The chassis ties a panic bar's latch head to the door. Datum: the middle of the head's front edge on the door's face; x runs back, y sideways, z off the door.

- The latch frame's feet and the rail's floor rest at z = 4. The frame takes M4 screws from above at x 10.5 and 27, y ±24.5. The rail takes M4 screws from the door side at x 100 and 130, y ±10, heads sunk, clear of the door.
- A cam hub of 10.8 diameter turns at x 49.
- Outside trim: M5 bolts at x 20, y ±55.
- The cover is 130 wide inside up to x 39, then 52 wide. An M3 screw enters each side at x 62, z 15. Its rear opening, at x 90, is 44 wide and 4.5 high.
- Four 5 mm door screws hold it.
- Latch load at x 13, z 42: 1,100 N off the door and 740 N rearwards.
- 30,000 a year, indoors.

The neighbours rest 4 mm off the door, so one 4 mm mild steel plate does it: a T with wings for the trim bolts and a 38 mm tongue for the rail. Two lugs, 14 mm long and bent up to z = 22, take the cover's screws. The plate is cut back beside them so that the bends don't tear.

Front door screws sit in the wings at x 20, y ±37.5, the rear ones at x 82.5. The latch load tips the plate about the rear pair, which puts about 1,720 N on the front pair. That is 860 N a side on a 13 mm arm, or 11.2 Nm. Through the tapped holes 28 mm of plate is left, so the stress is about 150 N/mm², below the 235 at which this steel yields.

The rail screws' countersinks leave 1.65 mm of plate under the heads. A progressive die makes the blank and bends. M3 and M4 threads are too small to punch in this plate, so they are drilled and tapped in a jig with the countersinks. Then it is zinc plated.

CAD program (FreeCAD, mm):

```python
"""Chassis."""

import FreeCAD as App
import Part
from FreeCAD import Vector

SIDES = (-1, 1)
HEAD_L = 90
HEAD_W = 54
COVER_T = 1
WING_L = 40
WING_SPAN = 132
COVER_SCREW = (62, 15)
RAIL_W = 47
RAIL_Z = 4
PLATE_T = RAIL_Z
CAM_X = 49
CAM_HUB = 11
HEAD_DOOR_HOLES = [(x, s * y) for x, y in ((WING_L / 2, 37.5), (82.5, 15.5)) for s in SIDES]
TRIM_HOLES = [(WING_L / 2, s * 55) for s in SIDES]  # for the through bolts of an outside trim
TONGUE_W = 38
FRAME_SCREWS = [(x, s * 24.5) for x in (10.5, 27) for s in SIDES]
RAIL_SCREWS = [(x, s * 10) for x in (100, 130) for s in SIDES]
M4_CLEAR = 4.5
M5_CLEAR = 5.5
M4_SINK = 9.2


def rounded(t, *corners):
    """A plate with an outline through corners (x, y, radius)."""
    points = [Vector(x, y, 0) for x, y, r in corners]
    plate = Part.Face(Part.makePolygon(points + points[:1])).extrude(Vector(0, 0, t))
    for x, y, r in corners:
        middle = Vector(x, y, t / 2)
        edge = min(plate.Edges, key=lambda e: e.CenterOfMass.distanceToPoint(middle))
        plate = plate.makeFillet(r, [edge])
    return plate


def mirrored(t, *half):
    """The same, symmetric about the x axis."""
    return rounded(t, *half, *[(x, -y, r) for x, y, r in reversed(half)])


def trough(length, width, height, radius):
    """A block along x with its two long bottom edges rounded."""
    block = Part.makeBox(length, width, height, Vector(-length / 2, -width / 2, 0))
    edges = [
        e for e in block.Edges if abs(e.CenterOfMass.x) < 1e-6 and abs(e.CenterOfMass.z) < 1e-6
    ]
    return block.makeFillet(radius, edges)


def channel(length, width, t, height):
    """A U section along x, standing on its web; the inside radius is one thickness."""
    outside = trough(length, width, height, 2 * t)
    inside = trough(length + 2, width - 2 * t, height, t).translated(Vector(0, 0, t))
    return outside.cut(inside)


def drills(points, diameter):
    """Cylinders through the plate."""
    return [Part.makeCylinder(diameter / 2, PLATE_T + 2, Vector(x, y, -1)) for x, y in points]


def sinks(points, clear, diameter):
    """90 degree countersinks in the underside."""
    return [
        Part.makeCone(diameter / 2, clear / 2, (diameter - clear) / 2, Vector(x, y, 0))
        for x, y in points
    ]


x, z = COVER_SCREW
width = HEAD_W - 2 * COVER_T - 0.4
y, hip, tip = width / 2 - 2 * PLATE_T - 1.5, RAIL_W / 2 - 0.5, WING_SPAN / 2 - 2

bracket = channel(14, width, PLATE_T, z + 7)
top_corners = [
    e
    for e in bracket.Edges
    if abs(e.CenterOfMass.z - (z + 7)) < 1e-6 and abs(e.CenterOfMass.x) > 1
]
bracket = bracket.makeFillet(3, top_corners).translated(Vector(x, 0, 0))
plate = mirrored(
    PLATE_T,
    (RAIL_SCREWS[-1][0] + 9, TONGUE_W / 2, 5),
    (HEAD_L + 3, TONGUE_W / 2, 4),
    (HEAD_L - 3, hip, 3),
    (x + 13, hip, 2),
    (x + 13, y, 2),
    (WING_L - 2, y, 4),
    (WING_L - 2, tip, 4),
    (2, tip, 4),
)
cover_holes = Part.makeCylinder(3 / 2, 2 * HEAD_W, Vector(x, -HEAD_W, z), Vector(0, 1, 0))

chassis = bracket.fuse(plate).removeSplitter()
for tool in (
    drills(FRAME_SCREWS, 4)
    + drills(RAIL_SCREWS, M4_CLEAR)
    + sinks(RAIL_SCREWS, M4_CLEAR, M4_SINK)
    + drills(HEAD_DOOR_HOLES + TRIM_HOLES, M5_CLEAR)
    + drills([(CAM_X, 0)], CAM_HUB)
    + [cover_holes]
):
    chassis = chassis.cut(tool)

result = chassis
Part.show(result)
```
